This is the link between shoulder and elbow of a 165 kg robot; positions are from the shoulder axis and, sideways, from the robot's middle plane. The shoulder reducer's Ø280 output face bolts on at 24 mm inboard with twelve M16 on a 236 mm circle and gives up to 10.9 kN m; the elbow reducer's Ø218 face, parallel to it, lies 1,150 mm up and 370 mm outboard, takes fifteen M16 and gives 9.3 kN m. A balancing rod with an eye 56 mm wide pulls with up to 37 kN on a Ø50 pin, 138 mm behind and 24 mm above the shoulder axis with the arm upright, and 140 mm outboard, adding up to 5.1 kN m. The rod runs into a Ø292 spring can, which swings about a pivot 490 mm behind and 22 mm above the shoulder axis and reaches 286 mm past that pivot. Within 180 mm of the shoulder axis a turret wall stands 232 mm outboard. The arm swings from 60° back to 76° forward, and just beyond each end a rubber pad at 275 mm radius, 66 mm inboard, stops it. The elbow has two rubber buffers of its own: one is screwed to this arm's back with two M8, 980 mm up and 272 mm outboard, and the other strikes its front 990 mm up and 258 mm outboard. A guide for the cable conduit is held on the outer side, 472 mm up, by four M6. Plants are dusty, and 1,500 are made yearly.

The two joint faces lie 394 mm apart sideways, but the arm has to stay inside the turret wall for its first 180 mm. So it rises from a hub inside the wall and then cranks outward to the elbow. A hollow casting makes that shape in one piece; ductile iron also stands the blows on its stop lug.

The shank is a closed box with 12 mm walls, because the sideways offset twists it as well as bending it. Near the hub it is 198 mm deep and 260 wide, with one corner faceted. Drive peak and balancer together bring 16 kN m there, about 30 MPa.

The balancer's eye runs in a 64 mm slot in the hub, with the pin held on both sides in a honed bore. Both reducer seats face the same way, so one set-up mills them and keeps the axes parallel. Openings of 70 mm in the inner side support the core and let it out.

The shank's back makes room for the balancer's can, which lies along it at the rear stop. A back that swept evenly from hub to elbow would clear the can by 6 mm at 60° and strike it 0.6° later, while the rubber pad is only met at 61.5°, where the two would overlap by 10 mm. So between 320 and 760 mm up the back lies up to 46 mm further forward, on a nearly straight line from 23 mm behind the shoulder axis to 84 mm behind it, and runs out only above that, by 980 mm. That clears the can by 5 mm with the pad squeezed by a third, 2.5° further on. The shank is still 188 mm deep there, and stressed no higher than near the hub, as the moment falls toward the elbow.

The part in CadQuery (millimetres):

```python
"""Lower arm."""

import math
import cadquery as cq

CENTRE = ((0, 0),)
COARSE = {3: 0.5, 4: 0.7, 5: 0.8, 6: 1, 8: 1.25, 10: 1.5, 12: 1.75, 16: 2, 20: 2.5}  # ISO 261
CLEARANCE = {3: 3.4, 4: 4.5, 5: 5.5, 6: 6.6, 8: 9, 10: 11, 12: 13.5, 16: 17.5, 20: 22}  # ISO 273, medium


def point(side, level, u=0, v=0):
    before = "XYZ".index(side[-1])
    return (*(u, v)[:before], level, *(u, v)[before:])


def sense(side):
    return -1 if side[0] == "-" else 1


def on(side, level, u=0, v=0):
    """A place on a face, with z pointing out of it."""
    return cq.Location(cq.Plane(point(side, level, u, v), point(side, 0, 1), point(side, sense(side))))


def turned(angle, at=(0, 0, 0)):
    """A frame at a point, turned about y."""
    return cq.Location(at, (0, 1, 0), angle)


def polar(radius, angle, at=(0, 0)):
    return (at[0] + radius * math.cos(math.radians(angle)), at[1] + radius * math.sin(math.radians(angle)))


def bolt_circle(d, count, first=0, at=(0, 0)):
    return tuple(polar(d / 2, first + 360 * k / count, at) for k in range(count))


def oblong(u0, u1, v0, v1, radius=0):
    return ((u0, v0, radius), (u1, v0, radius), (u1, v1, radius), (u0, v1, radius))


def from_behind(spots):
    return tuple((u, -v) for u, v in spots)


def grid(us, vs):
    return tuple((u, v) for u in us for v in vs)


def cutter(corners, places):
    """A round tool, given by its (radius, height) outline, at each of the places."""
    tool = cq.Workplane("XZ").polyline(corners).close().revolve(360, (0, 0), (0, 1)).val()
    return [tool.moved(place) for place in places]


class Holes:
    """Drilled, tapped, reamed, gauged (reamed to the floor) or honed holes; depth is that of the full diameter or thread."""

    def __init__(self, side, level, spots, d, depth, kind="drilled", fine=0, countersink=0, frame=cq.Location()):
        self.side = side
        self.level = level
        self.spots = spots
        self.d = d
        self.depth = depth
        self.kind = kind
        self.fine = fine  # pitch, if it is not the coarse one
        self.countersink = countersink
        self.frame = frame

    @property
    def pitch(self):
        return self.fine or COARSE[self.d]

    @property
    def drill(self):
        """Diameter and depth of the drilled hole."""
        if self.kind == "tapped":
            return round(self.d - self.pitch, 1), self.depth + 3 * self.pitch
        stock, run_out = dict(drilled=(0, 0), gauged=(0.3, 0), reamed=(0.3, 1), honed=(0.5, 1))[self.kind]
        return self.d - stock, self.depth + run_out

    def passage(self, depth):
        """The tap drill, run on deeper."""
        return Holes(self.side, self.level, self.spots, self.drill[0], depth, frame=self.frame)

    def tools(self):
        r, (drill, deep), sink = self.d / 2, self.drill, self.countersink / 2
        mouth = [(sink, 0.01), (sink, 0), (r, r - sink)] if sink else [(r, 0.01)]
        step = [(r, -self.depth)] * (drill < self.d) + [(drill / 2, -self.depth)] * (deep > self.depth)
        corners = [(0, 0.01), *mouth, *step, (drill / 2, -deep), (0, -deep - 0.3 * drill)]
        return cutter(corners, [self.frame * on(self.side, self.level, *spot) for spot in self.spots])


LOWER_ARM = 1150
J3_SPAN, OVERRUN = (-66.5, 170), 1.5  # the buffers stand so far beyond the controller's limits
STOCK = 3
LEAD = 0.6  # lead-in of milled seats
GREASE = dict(d=8, kind="tapped", fine=1)  # M8 x 1 for DIN 71412 nipples and DIN 906 plugs
GREASE_WAY = 7  # drilled passages behind the ports
ZERO = dict(d=6, depth=6, kind="gauged")  # a hole each side of every joint: a two-pin gauge enters both at the axis' zero
DOWEL, DOWEL_DEPTH = (10, 20), 10.5  # beside a close register it is a diamond pin, which only sets the angle
HEAD_BOLTS = tuple(polar(r, group + a) for group in (30, 150, 270) for r, a in ((94, -17), (94, 0), (94, 17), (67, -12), (67, 12)))  # M16 at 105 kN: they hold 19.6 kN m by friction
HEAD_DOWELS = (polar(94, 90),)
J2_DRAIN = (108, 15)
J2_CARRIER, J3_CARRIER = 280, 218  # diameters of the reducers' carriers
J3_WAY = polar(60, 30)  # grease passage through the carrier
BALANCER_Y = -140
J2_LEVEL = 24
STOP_Y = 66
PAD = (60, 56, 35)
LUG_ANGLES = (51.5, 66)
PAD_SPOTS = grid((-14, 14), (0,))
J2_ZERO = turned(8)
ARM_WALL = 12
ARM_ROWS = (  # z, rear, front, outer side, inner side, and the facet between front and outer side: its depth and width
    (-10, -50, 186, -216, 24, 85, 102),
    (100, -30, 186, -218, 25, 72, 98),
    (210, -18, 180, -231, 29, 50, 92),
    (320, -23, 170, -262, 34, 32, 84),  # from here to 760 the rear clears the balancer's can by 5, with the rear stop's pad squeezed by a third
    (430, -39, 152, -297, 24, 18, 66),
    (540, -54, 134, -333, -18, 10, 46),
    (650, -68, 120, -366, -84, 7, 36),
    (760, -84, 110, -390, -158, 6, 32),
    (870, -126, 104, -400, -206, 6, 32),
    (980, -130, 107, -400, -219, 6, 32),
    (1090, -132, 124, -398, -221, 6, 32))
ARM_EDGE = 20
ARM_HUB = ((0, 30), (197, 30, 4), (197, -112, 16), (150, -138, 40), (126, -222, 16), (0, -222))
ARM_HUB_ROOM = ((0, 40), (100, 40), (100, 14), (184, 14, 8), (184, -104, 8), (139, -129, 40), (116, -209, 8), (0, -209))
HEAD_OUTER, HEAD_DISH, HEAD_INNER, J3_LEVEL = -405, -400, -215, -370
ARM_HEAD = ((0, HEAD_DISH), (112, HEAD_DISH, 8), (122, HEAD_OUTER, 8), (146, HEAD_OUTER, 5), (150, -392), (155, -390, 4), (155, -310, 60), (163, -285, 60), (163, HEAD_INNER, 5), (0, HEAD_INNER))
HEAD_BORE = 302
HEAD_FLOOR = -292
HEAD_ROOM = ((0, -364), (141, -364, 10), (141, -300, 10), (HEAD_BORE / 2 - STOCK, -289, 4), (HEAD_BORE / 2 - STOCK, HEAD_INNER + 5), (0, HEAD_INNER + 5))
CRANK = polar(140, 170)  # the balancer's pin
FORK = (BALANCER_Y - 32, BALANCER_Y + 32)
FORK_SLOT = ((-230, -230), (-62, -230), (-62, 230), (-230, 230))
FORK_EAR = ((-40, -100), (-191, -22, 48), (-191, 72, 48), (-10, 150), (-10, 0))
EAR_FACE = -226
LUG = (polar(240, LUG_ANGLES[0]), (*polar(285, LUG_ANGLES[0]), 5), (*polar(312, LUG_ANGLES[1] - 5), 10), (*polar(305, LUG_ANGLES[1]), 5), polar(240, LUG_ANGLES[1]))
GUIDE = turned(-14, (27, -344, 472))  # the conduit guide's seat
GUIDE_SIZE, GUIDE_SCREWS = (92, 36, 80), grid((-38, 38), (-30, 30))
CORE_HOLES = ((40, 470), (0, 740))  # in the inner side
J2_CARRIER_HOLES = Holes("+Y", J2_LEVEL, bolt_circle(236, 12), 16, 35, "tapped")
J3_CARRIER_BOLTS = Holes("-Y", -390, tuple((u, LOWER_ARM + v) for u, v in HEAD_BOLTS), CLEARANCE[16], 22)
J3_DOWELS = Holes("+Y", J3_LEVEL, tuple((u, LOWER_ARM + v) for u, v in HEAD_DOWELS), DOWEL[0], DOWEL_DEPTH, "gauged")
CRANK_BORE = Holes("-Y", EAR_FACE, (CRANK,), 50, 160, "honed", countersink=51.2)
KEEPER_HOLES = Holes("-Y", EAR_FACE, grid((CRANK[0] + 38,), (CRANK[1] - 18, CRANK[1] + 18)), 8, 16, "tapped")
GUIDE_HOLES = Holes("-Y", 0, GUIDE_SCREWS, 6, 18, "tapped", frame=GUIDE)
HUB_POCKET, HUB_POCKET_FLOOR = (-122, -14, -26, 26), 189
POCKET_TURN = 23
J2_WAY = polar(J2_DRAIN[0], POCKET_TURN - J2_DRAIN[1])  # the carrier's passage, seen from the pocket
POCKET_PORT = Holes("+X", HUB_POCKET_FLOOR, ((-28, J2_WAY[1]),), depth=13, frame=turned(POCKET_TURN), **GREASE)  # outlet of J2's grease
J3_OUTLET = Holes("-Y", HEAD_DISH, ((J3_WAY[0], LOWER_ARM - J3_WAY[1]),), depth=12, **GREASE)
HUB_PORT = Holes("+X", 197, ((-100, 0),), depth=16, frame=turned(62), **GREASE)  # drains the hollow arm
HEAD_PORT = Holes("+X", 168, ((-262, 0),), depth=20, frame=turned(15, (0, 0, LOWER_ARM)), **GREASE)  # shows a leak of J3's output seal
USER_BOSS = Holes("+X", 6, CENTRE, 8, 10, "tapped", frame=cq.Location((168, -170, 242), (0, 0, 1), -28) * turned(8))  # for a clip of the user's dress pack
J3_ZERO = turned(-135, (0, 0, LOWER_ARM))
ELBOW_PAD, ELBOW_PAD_Y, DUCT_REAR = 20, (-272, -258), 128
RAISED = turned(-J3_SPAN[1] - OVERRUN, (0, 0, LOWER_ARM))
BACK_STOP = RAISED * on("+X", DUCT_REAR - ELBOW_PAD, ELBOW_PAD_Y[0], 188)
SHANK_ANVIL = turned(6, (108.5, ELBOW_PAD_Y[1], 990)) * on("-X", 0)
PAD_SEAT = oblong(-PAD[0] / 2 - 2, PAD[0] / 2 + 2, -PAD[1] / 2 - 2, PAD[1] / 2 + 2, 8)
PAD_HOLES = Holes("+Z", 0, PAD_SPOTS, 8, 15, "tapped", frame=BACK_STOP)
LOWER_ARM_HOLES = (
    CRANK_BORE, J2_CARRIER_HOLES, J3_CARRIER_BOLTS, J3_DOWELS, KEEPER_HOLES, GUIDE_HOLES, HEAD_PORT, HUB_PORT, USER_BOSS, PAD_HOLES,
    Holes("+Y", J2_LEVEL, from_behind((polar(*J2_DRAIN),)), GREASE_WAY, 54), POCKET_PORT.passage(83), POCKET_PORT, J3_OUTLET.passage(31), J3_OUTLET,
    Holes("+X", 197, ((16, 0),), frame=J2_ZERO, **ZERO), Holes("+X", 163, ((-232, 0),), frame=J3_ZERO, **ZERO))
ARM_DRAINS = (Holes("-Y", -223, bolt_circle(70, 3), 8, 32), Holes("-Y", -394, grid((-15, 15), CORE_HOLES[1][1:]), 8, 32))  # also for the milling fixture


def outline(workplane, corners):
    """A closed wire through the corners, filleted where they have a radius."""
    corners = tuple(corners)
    bends = []
    for before, here, after in zip(corners[-1:] + corners[:-1], corners, corners[1:] + corners[:1]):
        at, radius = cq.Vector(*here[:2]), here[2] if len(here) > 2 else 0
        if not radius:
            bends.append((at,))
            continue
        back, ahead = ((cq.Vector(*other[:2]) - at).normalized() for other in (before, after))
        half = back.getAngle(ahead) / 2
        reach = radius / math.tan(half)
        bends.append((at + back * reach, at + (back + ahead).normalized() * (radius / math.sin(half) - radius), at + ahead * reach))
    drawn = workplane.moveTo(bends[0][0].x, bends[0][0].y)
    for k, bend in enumerate(bends):
        if k:
            drawn = drawn.lineTo(bend[0].x, bend[0].y)
        if len(bend) == 3:
            drawn = drawn.threePointArc(bend[1], bend[2])
    return drawn.close()


def base(axis, start, end):
    """The workplane from which a body between two levels is extruded."""
    plane = {"X": "YZ", "Y": "XZ", "Z": "XY"}[axis]
    return cq.Workplane(plane, origin=point(axis, end if axis == "Y" else start))  # the normal of XZ is -y


def slab(axis, start, end, corners, edge=0, frame=cq.Location()):
    """Extrudes an outline between two levels, and rounds the edges of both ends."""
    body = outline(base(axis, start, end), corners).extrude(end - start)
    if edge:
        body = body.faces(f"<{axis} or >{axis}").edges().fillet(edge)
    return cq.Workplane(obj=body.val().moved(frame))


def spin(corners, z=0):
    """Revolves an outline of (radius, level) about an axis along y."""
    section = outline(cq.Workplane("XY", origin=(0, 0, z)), [(-r, *rest) for r, *rest in corners])
    return section.revolve(360, (0, 0), (0, 1))


def boss(axis, start, end, d, spots=CENTRE, frame=cq.Location()):
    body = base(axis, start, end).pushPoints(spots).circle(d / 2).extrude(end - start)
    return cq.Workplane(obj=body.val().moved(frame))


def seat(side, level, top, d, spots=CENTRE, fit=False):
    """A round milled recess or spot face, from top down to level; a register or bearing seat (fit) has a lead-in."""
    r, high = d / 2, abs(top - level)
    mouth = [(r, high - LEAD), (r + LEAD + 0.2, high + 0.2)] if fit else [(r, high)]
    return cutter([(0, 0), (r, 0), *mouth, (0, mouth[-1][1])], [on(side, level, *spot) for spot in spots])


def arm_shank(wall):
    """The shank's skin, or with a wall the room in it."""
    sections = []
    for z, rear, front, outer, inner, deep, wide in ARM_ROWS:
        rear, front, outer, inner, edge = rear + wall, front - wall, outer + 1.05 * wall, inner - 1.1 * wall, ARM_EDGE - wall
        corners = ((rear, inner, edge), (rear, outer, edge), (front - deep, outer, edge), (front, outer + wide - wall, 30), (front, inner, edge))
        sections.append(outline(cq.Workplane("XY", origin=(0, 0, z)), corners).val())
    return cq.Workplane(obj=cq.Solid.makeLoft(sections))


def lower_arm_casting():
    ends = (
        boss("Y", -420, -200, 326, ((0, LOWER_ARM),))
        .union(boss("Y", -6, 40, 284))
        .cut(boss("Y", -6, 40, 140))
        .union(slab("Y", -230, FORK[1] + ARM_WALL, oblong(-240, -62 + ARM_WALL, -240, 240)))
        .union(boss("Y", FORK[1], -70, 84, (CRANK,)))
        .union(slab("X", HUB_POCKET_FLOOR - 10, 200, oblong(-140, -4, -40, 40), frame=POCKET_PORT.frame))
        .union(slab("X", J2_WAY[0] - 12, 190, oblong(-40, 20, J2_WAY[1] - 11, J2_WAY[1] + 11, 8), frame=POCKET_PORT.frame))
        .union(slab("Z", 222, 244, ((70, 40), (70, 12), (160, -70), (190, -70), (190, 40))))  # gusset behind the lug
        .union(slab("Z", -30, 0, PAD_SEAT, frame=BACK_STOP))
        .union(slab("Z", 0, 24, PAD_SEAT, frame=SHANK_ANVIL))
    )
    room = spin(ARM_HUB_ROOM)
    for spot, start, end in zip(CORE_HOLES, (-60, -220), (60, -80)):
        room = room.union(boss("Y", start, end, 70, (spot,)))
    room = room.union(arm_shank(ARM_WALL)).cut(ends)
    pockets = (
        spin(HEAD_ROOM, LOWER_ARM)
        .union(slab("Y", *FORK, FORK_SLOT))
        .union(slab("X", HUB_POCKET_FLOOR, 200, oblong(*HUB_POCKET, 8), frame=POCKET_PORT.frame))
        # the carriers' seats are cast in, with stock on their walls and floors
        .union(boss("Y", J2_LEVEL + STOCK, 30, J2_CARRIER - 2 * STOCK))
        .union(boss("Y", J3_LEVEL + STOCK, HEAD_INNER + 1, J3_CARRIER - 2 * STOCK, ((0, LOWER_ARM),)))
    )
    arm = (
        spin(ARM_HUB)
        .union(spin(ARM_HEAD, LOWER_ARM))
        .union(slab("Y", -221, FORK[0], FORK_EAR))
        .union(slab("Y", EAR_FACE - STOCK, -215, oblong(-179, -83, -14, 64, 24)))
        .union(slab("Y", 15, STOP_Y + 30, LUG, edge=4))
    )
    for x in (-38, 38):
        arm = arm.union(slab("Y", 0, 62, oblong(x - 8, x + 8, -GUIDE_SIZE[2] / 2, GUIDE_SIZE[2] / 2, 7), frame=GUIDE))
    return (
        arm.union(boss("X", 155, HEAD_PORT.level, 30, HEAD_PORT.spots, frame=HEAD_PORT.frame))
        .union(boss("X", -10, USER_BOSS.level, 28, frame=USER_BOSS.frame))
        .union(boss("Y", -393, -378, 56, CORE_HOLES[1:]))
        .union(slab("Z", -12, 0, PAD_SEAT, frame=BACK_STOP))
        .union(arm_shank(0))
        .cut(room)
        .cut(pockets)
    )


casting = lower_arm_casting().cut(slab("Y", EAR_FACE - STOCK - 1, EAR_FACE, oblong(-199, -74, -30, 80, 9.9)))
tools = [
    *seat("+Y", J2_LEVEL, 30, J2_CARRIER, fit=True),
    *seat("+Y", HEAD_FLOOR, HEAD_INNER + 1, HEAD_BORE, ((0, LOWER_ARM),)),
    *seat("+Y", J3_LEVEL, -364, J3_CARRIER, ((0, LOWER_ARM),), fit=True),
    *seat("-Y", J3_CARRIER_BOLTS.level, HEAD_OUTER - 1, 26, J3_CARRIER_BOLTS.spots),
]
for holes in LOWER_ARM_HOLES + ARM_DRAINS:
    tools += holes.tools()

result = cq.Workplane(obj=casting.val().cut(*tools).clean())
```
